A road sweeper's roller brush hangs on a swinging frame, which an electric push rod raises and lowers. Please design the short arm that joins the rod's bracket to this frame.

The datum is the rear face of the frame's cross tube, a 40 × 40 mm steel tube, at its mid-height. A solid 25 × 25 mm steel post, which carries the rod's fork, stands on your arm. The post's rear face is 40 mm behind the datum and its foot 15 mm above it. The rod's pin lies 68 mm behind the datum and 40 mm above it, and the rod works up and down there with up to 1,500 N. The rod's end is 20 mm thick and reaches 35 mm below the pin.

The arm sits under the vehicle in wet grit, next to the roller. 50 a year.

The rod bends the arm most where it leaves the cross tube: 1,500 N × 68 mm = 102 N m.

A piece of 30 × 30 × 2 square tube in S235 takes this at about 55 MPa, under a quarter of its yield. Centred on the cross tube, its top lies at the 15 mm where the post stands. It is 5 mm wider than the post and 10 mm narrower than the cross tube, so a weld can run round both joints.

It is 40 mm long and cut square, which brings its end flush with the post's rear face. The rod's end, which reaches down past the fork to 10 mm below the arm's top, then hangs 18 mm clear behind it.

A closed tube also resists the twist when the rod pulls a little to one side, which a flat bar of the same weight does poorly. It needs one saw setting and no drilling.

CAD program (build123d, mm):

```python
"""Roller crank."""

import math
from build123d import *

CUT, KEEP = Mode.SUBTRACT, Mode.INTERSECT
LIGHT = (30, 30, 2)
ROLLER_CRANK_L = 40


def tan(angle):
    return math.tan(math.radians(angle))


SIDE, FRONT = Plane.XZ, Plane.YZ


def outline(points, radius=0):
    """A polygon; a third number rounds that corner, radius all the others."""
    with BuildSketch() as sketch:
        Polygon(*[p[:2] for p in points], align=None)
        for point in points:
            if size := (point[2] if len(point) > 2 else radius):
                fillet(sketch.vertices().sort_by_distance((*point[:2], 0))[0], size)
    return sketch.sketch


def slab(profile, plane, low, high, mode=Mode.ADD):
    """Extrudes a profile between two heights over its plane."""
    with BuildSketch(plane.offset(low)) as sketch:
        add(profile)
    extrude(sketch.sketch, amount=high - low, dir=plane.z_dir, mode=mode)


def box_section(size, corner=None):
    width, height, wall = size
    corner = corner or 2 * wall
    with BuildSketch() as sketch:
        RectangleRounded(width, height, corner)
        RectangleRounded(width - 2 * wall, height - 2 * wall, corner - wall, mode=CUT)
    return sketch.sketch


def sawn(size, x0, x1, start=0, end=0):
    """Box tube along x; each end leans toward +x by that angle as it rises."""
    slab(box_section(size), FRONT, x0 - size[1], x1 + size[1])
    reach = size[1] / 2 + 1
    slab(outline([(x + k * reach * tan(lean), k * reach) for x, lean, k in ((x0, start, -1), (x1, end, -1), (x1, end, 1), (x0, start, 1))]), SIDE, -100, 100, KEEP)


size = LIGHT
x0 = 0
x1 = ROLLER_CRANK_L
start = 0
end = 0

with BuildPart() as part:
    sawn(size, x0, x1, start, end)

result = part.part
```
